Between a motor pinion of 18 teeth and a wheel of 98, both module 2.5 with 20° flanks and 20 mm wide, a robot's wrist drive needs a gear that bridges the gap; its axis lies 65 mm from the pinion's and 165 mm from the wheel's, all three in line. It turns on the outer ring of a ball bearing, 40 mm across and 12 wide, at up to 2,930 rpm in either direction, passes on 850 N at the teeth at peak, and runs in packed grease. Pinion and wheel lie flush with each other, and the bearing starts 2 mm inside their end on the housing's side. The yearly need is 40.

The two centre distances settle the tooth count: 2 × 65 / 2.5 − 18 = 34, and 2 × 165 / 2.5 − 98 gives 34 again. The face is 20 wide like its neighbours'.

Strength is no worry. 850 N over 20 × 2.5 mm, times a form factor of about 2.5, is 43 N/mm² at the root. Wear decides the steel, because every tooth meets two gears in each turn and is loaded on both flanks. So I use 16MnCr5, hobbed and case-hardened.

The bearing sits directly in the gear, in a bore of 39.98 that grips its outer ring. A 2 mm lip with a 35 mm opening stops the ring at one end, so it can be pressed home to a fixed depth. About 0.8 of the 0.02 mm grip reaches the race and takes up to 0.016 mm of the bearing's play. A bearing with normal play, 0.003 to 0.018 mm, can then run tight and hot, and so can one with C3 play, 0.011 to 0.025 mm. So I order it with C4 play, 0.018 to 0.033 mm, which leaves at least 0.002. A pin that grips the inner ring would take that too, so I ask the pin's designer to grind its seat to 16.99 instead of 17.01 mm. The ring then slides on, and it may, because it doesn't turn under the load. Hardening distorts the bore, so it is turned 0.2 under size and ground afterwards. The rim between bore and tooth roots is 19 mm thick, and stays round under the press fit.

CAD program (FreeCAD, mm):

```python
"""Axis 5 idler."""

import math

import FreeCAD as App
import Part
from FreeCAD import Vector

Z = Vector(0, 0, 1)


def polar(r, angle):
    return r * math.cos(math.radians(angle)), r * math.sin(math.radians(angle))


BACKLASH = 0.1


class Gear:
    def __init__(self, module, teeth, width, backlash=BACKLASH):
        self.module, self.teeth, self.width, self.backlash = module, teeth, width, backlash


class Ring:
    def __init__(self, bore, d, width):
        self.bore, self.d, self.width = bore, d, width


IDLER_5 = Gear(2.5, 34, 20)
IDLER_BEARING = Ring(17, 40, 12)  # with C4 play, because the gear's bore squeezes its outer ring


def turned(points):
    """Revolves a profile of (radius, z) about the Z axis."""
    profile = [Vector(r, 0, z) for r, z in points]
    face = Part.Face(Part.makePolygon([*profile, profile[0]]))
    return face.revolve(Vector(0, 0, 0), Z, 360)


def pitch_radius(gear):
    return gear.module * gear.teeth / 2


def spline(points):
    curve = Part.BSplineCurve()
    curve.interpolate(points)
    return curve.toShape()


def teeth(gear):
    """Involute teeth of 20 degrees from z = 0, one of them on +x."""
    r, pressure = pitch_radius(gear), math.radians(20)
    base, root, tip = r * math.cos(pressure), r - 1.25 * gear.module, r + gear.module
    involute = lambda a: math.tan(a) - a
    flank = lambda at: math.degrees(math.pi / 2 / gear.teeth - gear.backlash / 2 / r + involute(pressure) - involute(math.acos(min(base / at, 1))))
    edges, step, form = [], 360 / gear.teeth, max(base, root + 0.4 * gear.module)
    # Below the involute lies the fillet that the hob's corner sweeps.
    corner = lambda at: min(0.22 * gear.module + (at - root) / 2, 0.33 * gear.module) + gear.backlash / 2
    swept = lambda at: step / 2 - math.degrees(math.acos(root / at) + (corner(at) - math.sqrt(at * at - root * root)) / r)
    half = lambda at: flank(at) if at >= form else swept(at)
    curves = [[root + (form - root) * k for k in (0, 0.12, 0.45)] + [form], [form + (tip - form) * k for k in (0, 0.15, 0.4, 0.7, 1)]]
    for k in range(gear.teeth):
        spot = lambda at, side, tooth=k: Vector(*polar(at, tooth * step + side * half(at)), 0)
        edges += [spline([spot(at, -1) for at in radii]) for radii in curves]
        edges.append(Part.Arc(spot(tip, -1), spot(tip, 0), spot(tip, 1)).toShape())
        edges += [spline([spot(at, 1) for at in radii]) for radii in reversed(curves)]
        edges.append(Part.Arc(spot(root, 1), spot(root, 0, k + 0.5), spot(root, -1, k + 1)).toShape())
    return Part.Face(Part.Wire(edges)).extrude(Z * gear.width)


def make_axis_5_idler():
    lead = 0.5  # lead-in chamfers
    shoulder, seat = (IDLER_BEARING.d - 5) / 2, (IDLER_BEARING.d - 0.02) / 2
    bore = turned([
        (0, 0),
        (shoulder + lead, 0),
        (shoulder, lead),
        (shoulder, 2 - lead),
        (shoulder + lead, 2),
        (seat, 2),
        (seat, IDLER_5.width - lead),
        (seat + lead, IDLER_5.width),
        (0, IDLER_5.width),
    ])
    return teeth(IDLER_5).cut(bore)


result = make_axis_5_idler()
Part.show(result)
```
